- Job: frames and holds the keypad on a mower's back.
- Datum: middle of the front axle; y rearward, z from the ground, mm.
- Shell pocket: floor at z 232; half outline through (34, 226), (80, 256) and (86, 363), corner radii 8, 10 and 4, all set out by 0.4 at the floor. Screw holes of 4.6 at (±66, 274) and (±66, 314).
- Stop key behind: moving, from y 328.
- Keypad: silicone; visible field 80 x 63, corners 6, from y 256 to 319, top at z 250.2. Its flange, 3 wider all round, seals upward against a face at z 248.3.
- Keypad's board: 106 x 73, from y 250 to 323, top at z 240; holes for 2.9 screws at (±48, 262) and (±48, 312).
- Sensor leads cross the pocket's floor from behind, within x ±11, up to z 239.
- Load: a hand that misses the stop key, 200 N.
- Sun, rain; 20,000 a year.

What the panel holds comes in from below, so it is an open-bottomed cap with a window: one ASA moulding, 2.2 mm thick, which stands the sun unpainted.

The top lies at z 250.5, just above the keypad's field, and falls away toward both sides so that rain runs off. Its underside at 248.3 is the face against which the keypad's flange seals. Four short bosses end at z 240; the board is screwed to them and presses the keypad up.

Four longer bosses stand on the pocket's floor and take the screws from inside the shell, so none shows. They also carry the hand's 200 N: over four sections of 55 mm², that is about 1 MPa. They stand outside the board's edge.

The outline keeps 0.8 mm from the pocket at the floor and 1.4 mm from the stop key, which must not rub. A notch 22 mm wide and 8 mm high in the rear wall lets the sensors' leads through.

The model, in build123d:

```python
"""Panel."""

import math
from build123d import *

SIDES = (1, -1)
DRAFT = 1
CONSOLE = [(34, 226, 8), (80, 256, 10), (86, 363, 4)]  # half of the pocket for panel and stop key
CONSOLE_Z = 232
LARGE, SMALL = (9, 3.3, 4.6), (6.4, 2.3, 3.3)  # for tapping screws of 4.2 and 2.9
FINE_DRAFT = 0.6  # ribs, bosses and core pins
PANEL_FEET, KEYPAD_FEET, KEYPAD_Z, PANEL_Z = [(66, 274), (66, 314)], [(48, 262), (48, 312)], 240, 250.5


def outline(points, grow=0.0):
    """A closed wire through corners (x, y, radius), set out by grow."""
    pts = [Vector(p[0], p[1]) for p in points]
    turn = math.copysign(1, sum(a.cross(b).Z for a, b in zip(pts, pts[1:] + pts[:1])))
    corners = []
    for k, here in enumerate(pts):
        a, b = (here - pts[k - 1]).normalized(), (pts[(k + 1) % len(pts)] - here).normalized()
        tip = here + Vector(a.Y + b.Y, -a.X - b.X) * (turn * grow / (1 + a.dot(b)))
        if len(points[k]) < 3 or not points[k][2]:
            corners.append([tip])
            continue
        r = max(points[k][2] + grow * turn * math.copysign(1, a.cross(b).Z), 0.3)
        half = math.acos(a.dot(b)) / 2
        corners.append([tip - a * (r * math.tan(half)), tip + (b - a).normalized() * (r / math.cos(half) - r), tip + b * (r * math.tan(half))])
    edges = []
    for one, after in zip(corners, corners[1:] + corners[:1]):
        edges += [Edge.make_three_point_arc(*one)] if len(one) == 3 else []
        edges.append(Edge.make_line(one[-1], after[0]))
    return Wire(edges)


def rect(x0, x1, y0, y1, r=0):
    return [(x0, y0, r), (x1, y0, r), (x1, y1, r), (x0, y1, r)]


def both(half):
    """An outline from its +x half."""
    return [*half, *((-p[0], *p[1:]) for p in half[::-1] if p[0])]


def tiers(*rings, on=Plane.XY):
    """A ruled solid through rings (corners, height, grow)."""
    return Solid.make_loft([on.offset(z).location * outline(points, grow) for points, z, grow in rings], ruled=True)


def pad(points, z0, z1, grow=0.0, draft=DRAFT, on=Plane.XY):
    """An outline raised from z0 to z1, narrowing by its draft."""
    if not draft:
        return Solid.extrude(Face(on.offset(z0).location * outline(points, grow)), on.z_dir * (z1 - z0))
    return tiers((points, z0, grow), (points, z1, grow - abs(z1 - z0) * math.tan(math.radians(draft))), on=on)


def post(d, z0, z1, at=(0, 0), draft=DRAFT, on=Plane.XY):
    """A round boss or core pin, d across at z0, narrowing toward z1."""
    base = Plane(on.from_local_coords((*at, z0)), x_dir=on.x_dir, z_dir=on.z_dir * math.copysign(1, z1 - z0))
    if not draft:
        return Solid.make_cylinder(d / 2, abs(z1 - z0), base)
    return Solid.make_cone(d / 2, d / 2 - abs(z1 - z0) * math.tan(math.radians(draft)), abs(z1 - z0), base)


def bosses(spots, root, tip, d=LARGE[0], on=Plane.XY):
    """Bosses that are d across at their tips."""
    return [post(d + 2 * abs(tip - root) * math.tan(math.radians(FINE_DRAFT)), root, tip, at, FINE_DRAFT, on) for at in spots]


def pilots(spots, mouth, floor, d=LARGE[1], on=Plane.XY):
    return [post(d, mouth, floor, at, FINE_DRAFT, on) for at in spots]


def pairs(points):
    return [(s * x, y) for x, y in points for s in SIDES]


def level(shape, z):
    """The edges that lie flat at the height z."""
    return [edge for edge in shape.edges() if all(abs((edge @ t).Z - z) < 0.001 for t in (0, 0.4, 1))]


def corners(shape, z=None, way=1, least=30):
    """The edges at which a shape's faces meet in an inside (1) or outside (-1) corner of so many degrees: all, or those at the height z."""
    sides = {edge: [] for edge in (shape.edges() if z is None else level(shape, z))}
    for face in shape.faces():
        for edge in face.edges():
            if edge in sides:
                sides[edge].append((face.normal_at(edge @ 0.5), edge % 0.5))
    return [edge for edge, ((normal, along), *others) in sides.items() if others and way * others[0][0].cross(normal).dot(along) > math.sin(math.radians(least))]


def within(edges, x=(0, 300), y=(-300, 600), z=(-20, 300)):
    """The edges whose middles lie between these limits, on either side of the mower."""
    return [edge for edge in edges if all(low <= v <= high for v, (low, high) in zip((abs((edge @ 0.5).X), (edge @ 0.5).Y, (edge @ 0.5).Z), (x, y, z)))]


def coved(room, r, low):
    """A moulding's hollow, with the corners between its walls and its roof, over the height low, rounded."""
    return room.fillet(r, [edge for edge in within(corners(room, way=-1, least=50), z=(low, 300)) if not standing([edge])])


def standing(edges):
    return [edge for edge in edges if abs((edge % 0.5).Z) > 0.9]


ALONG_Y = Plane.XZ
KEY_WINDOW = rect(-40, 40, 256, 319, 6)


def panel_body(depth=0.0):
    return (pad(both([*CONSOLE[:2], (84, 327, 2 + depth)]), CONSOLE_Z - depth, 255, -0.4 - depth) & pad(both([(95, 200), (95, 245), (52, PANEL_Z)]), -340, -200, -depth, 0, ALONG_Y)).solid()


def lead_notch(rise=0.0):
    """The way of the stop sensors' leads from under the key to under the panel."""
    return pad(rect(-11, 11, 321, 335), CONSOLE_Z + rise, CONSOLE_Z + rise + 8, draft=3)


with BuildPart() as panel:
    add(panel_body())
    add(coved(panel_body(2.2), 1.1, CONSOLE_Z).cut(*bosses(pairs(PANEL_FEET), 251, CONSOLE_Z), *bosses(pairs(KEYPAD_FEET), 251, KEYPAD_Z, SMALL[0])), mode=Mode.SUBTRACT)
    add([pad(KEY_WINDOW, 240, 255, 0, 0), *pilots(pairs(PANEL_FEET), CONSOLE_Z, 246), *pilots(pairs(KEYPAD_FEET), KEYPAD_Z, 248.8, SMALL[1]), lead_notch()], mode=Mode.SUBTRACT)

result = panel.part
```
